Two castors hang under a rocker, a channel that tilts 3° each way as a warehouse vehicle crosses uneven floor. This block is the rocker's bearing on a fixed pin. Nobody will grease it, and dust gets in.

- Pin: 12 mm, stainless, across the channel and square to its cheeks, its axis 18 mm above the channel's floor.
- Channel: 80 mm between its cheeks, which rise from inner bend radii of 2 mm.
- Channel floor: two 5.5 mm holes, 17 mm to each side of the pin's axis, midway between the cheeks.
- Spacers: 16 mm outside diameter, on the pin, bearing on both ends of the block.

In a hard stop the castors push the rocker up against the pin with 500 N. Their wheels trail, so this push acts 30 mm from the channel's middle, measured along the pin. There is open room for 40 mm above the channel's floor. We build 200 vehicles a year, with one block in each.

Small swings, dust and no grease call for a plastic that runs dry on stainless steel. Acetal does, and it mills cleanly from plate. At 200 a year a mould would not pay.

The block is 76 mm long, so its square lower edges just clear the channel's bend radii. That length also spreads the load. Centred, 500 N over 12 x 76 mm would be 0.55 MPa, but the push acts 30 mm off the middle, 8 mm from the block's end. The pin then bears on about 3 x 8 = 24 mm, and the pressure peaks at that end with 2 x 500 / (12 x 24) = 3.5 MPa, still light for acetal. The bore is 12.2 mm, which leaves 0.2 mm for the pin to turn freely.

The castors push the block up, so the pin bears on the lower side of the bore, where 11.9 mm of material lies. Above the bore 5.9 mm is enough, which makes the block 30 mm high.

Two 5.5 mm holes run straight down beside the bore with 8 mm of wall between. At 50 mm wide, the block has 8 mm centre to edge outside them.

The part in CadQuery (millimetres):

```python
"""Pivot block."""

import cadquery as cq

THICK = 2
CLEAR = {3: 3.4, 4: 4.5, 5: 5.5, 6: 6.6, 8: 9}
CASTOR_H = 100  # total height, floor to plate top
PIN_BORE = 12.2
PIN_Z = 120
PIVOT_L, PIVOT_W, PIVOT_H, PIVOT_SCREW_Y = 76, 50, 30, 17
SIDES = (-1, 1)


def both(pairs):
    """The pairs (x, y) on the left and on the right side."""
    return [(x, side * y) for side in SIDES for x, y in pairs]


PIVOT_AT = PIN_Z - CASTOR_H - THICK

block = (
    cq.Workplane("XY")
    .box(PIVOT_L, PIVOT_W, PIVOT_H, centered=(True, True, False))
    .faces(">X")
    .workplane(origin=(0, 0, PIVOT_AT))
    .hole(PIN_BORE)
    .faces(">Z")
    .workplane(origin=(0, 0, 0))
    .pushPoints(both([(0, PIVOT_SCREW_Y)]))
    .hole(CLEAR[5])
)

result = block
```
